On top of a mast on a robot's elbow, this piece supports an armoured laser fibre, 23 mm thick, which slides and lifts as the arm moves and must never bend on less than 200 mm radius. The mast is a 25.4 mm square steel tube whose upper end meets the middle of the piece from below, and two upright side plates, 30 mm apart between their inner faces and with lower edges curved to 200 mm radius, guide the fibre; allow 50 N from it at either end. Sixty are needed a year, for use among fume and metal dust.

The fibre's bend limit gives the shape directly: an arc, so that the fibre can't kink where it lies on it. The underside is rolled to 200 mm, in line with the side plates' lower edges. With 3.04 mm of steel and half the fibre above it, the fibre's own axis bends on 214 mm.

The arc runs on until its ends lie parallel to the mast, 90° from square to it. Ends that sloped only 21° would let a fibre pulled down more steeply bend over them on less than 200 mm, and the brief doesn't say how steeply it is pulled. The ends' outer edges are rounded to 1.5 mm. The side plates' designer is asked to lengthen them from 42° to the same 180°, by about 241 mm along the lower edge at each end.

One limit remains. A fibre pulled in under an end, toward the mast, can still bend there on less than 200 mm, and that may happen when the mast leans with the elbow. Before the arm works at speed, it must be moved slowly through its whole job with the laser off and the fibre laid in, and the fibre's run or the arm's moves changed if the fibre is pulled in so. The arc is 406 mm across, and the robot's keep-out zones must allow for it.

It is 30 mm wide to fill the space between the plates, which leaves the fibre 7 mm of side play, enough to slide without being pinched. The arc spans 180°, about 638 mm along the top.

S235 strip welds to the steel mast and plates. With 50 N straight down on one end, 190 mm out from the mast, the bare strip sees about 206 MPa, before the side plates stiffen it. That is still under the steel's yield of 235 MPa. Pulled down and in toward the mast, the same 50 N has a lever of 276 mm, and the bare strip would see about 299 MPa and yield. So the arc mustn't carry the fibre until the lengthened side plates are welded along it to both ends. With plates only 3 mm thick and 10 mm high, it would see about 97 MPa.

A flat strip is cut overlong, rolled, and trimmed to the arc, since the rolls leave its ends flat. Press-brake bends would make a polygon, and each crease would be a tight spot for the fibre.

The model, in OpenSCAD:

```openscad
// Saddle. The mast's foot stands on z = 0, and the middle of the saddle's underside lies at z = 392; x runs along the fibre.

$fn = 720;

CAP_THICK = 3.04;
MAST_PAD = 290;
MAST_TOP = 682;
SADDLE_R = 200;
SADDLE_EDGE = 1.5;
SADDLE_WIDE = 30;

MAST_HIGH = MAST_TOP - MAST_PAD;
SADDLE_AT = [0, MAST_HIGH - SADDLE_R];

module half_disc(r) {
    intersection() {
        circle(r);
        translate([-r - 1, 0]) square([2 * r + 2, r + 1]);
    }
}

module saddle_band(inner, outer) {
    difference() {
        // the outer edges, where the fibre leaves the arc
        offset(r = SADDLE_EDGE) offset(delta = -SADDLE_EDGE) half_disc(outer);
        circle(inner);
    }
}

module saddle() {
    rotate([90, 0, 0])
        linear_extrude(SADDLE_WIDE, center = true)
            translate(SADDLE_AT) saddle_band(SADDLE_R, SADDLE_R + CAP_THICK);
}

saddle();
```
